Please design the link between the cap of an underwater instrument and the chassis that hangs from it. Two share 13.5 kg, which at 3 g is 200 N each.

Take the top of the chassis's angle as z = 0, on the axis of its M6 bolt. The cap's flat underside is at z = 38, with an M6 hole, 14 mm deep, on the same axis. The chassis is held through a rubber mount made for a 10 mm hole in 5 mm plate. The mount's lower ring fills z = 0 to 2, and its upper part is 17.5 mm across and ends at z = 12. The bolt comes up from below and its end stands at z = 21; until it is tightened, it can be pushed down a few millimetres. A 7 mm high lock nut must go over it after the cap is in place, so from the side.

It sits in dry air inside the housing. Forty a year.

Both fixings lie on one axis, and both need a tool between them, so the part is a C that is open on three sides. It is milled from 6061-T6 square bar.

The foot is 5 mm thick with a 10 mm hole, as the rubber mount asks. The top is 4 mm thick, and an M6 socket screw goes up through it into the cap. Its 6 mm head ends at z = 28. That leaves 7 mm above the bolt's end, which is the lock nut's own height with nothing to spare, so the bolt is pushed down a little while the nut slips in.

The web starts 9 mm from the axis and clears the mount's 8.75 mm radius by 0.25 mm. It is 4 mm thick and 24 mm wide. The load acts 11 mm from its middle: 200 × 11 / (24 × 4²/6) = 34 MPa, plus 2 MPa of pull. That is a small part of the alloy's yield.

The part in CadQuery (millimetres):

```python
"""Hanger."""

import cadquery as cq

CLEARANCE = {2: 2.4, 2.5: 2.9, 3: 3.4, 4: 4.5, 5: 5.5, 6: 6.6}
HANGER_W, HANGER_H, HANGER_WEB, HANGER_FOOT, HANGER_TOP = 24, 38, (-13, -9), (2, 7), 4
ISOLATOR_NECK = 10


half = HANGER_W / 2
hanger = (
    cq.Workplane("XZ")
    .polyline([
        (HANGER_WEB[0], HANGER_FOOT[0]),
        (half, HANGER_FOOT[0]),
        (half, HANGER_FOOT[1]),
        (HANGER_WEB[1], HANGER_FOOT[1]),
        (HANGER_WEB[1], HANGER_H - HANGER_TOP),
        (half, HANGER_H - HANGER_TOP),
        (half, HANGER_H),
        (HANGER_WEB[0], HANGER_H),
    ])
    .close()
    .extrude(half, both=True)
    .faces(">Z")
    .workplane(origin=(0, 0, HANGER_H))
    .hole(CLEARANCE[6])
    .faces("<Z")
    .workplane(origin=(0, 0, HANGER_FOOT[0]))
    .hole(ISOLATOR_NECK, HANGER_FOOT[1] - HANGER_FOOT[0])
)

result = hanger
```
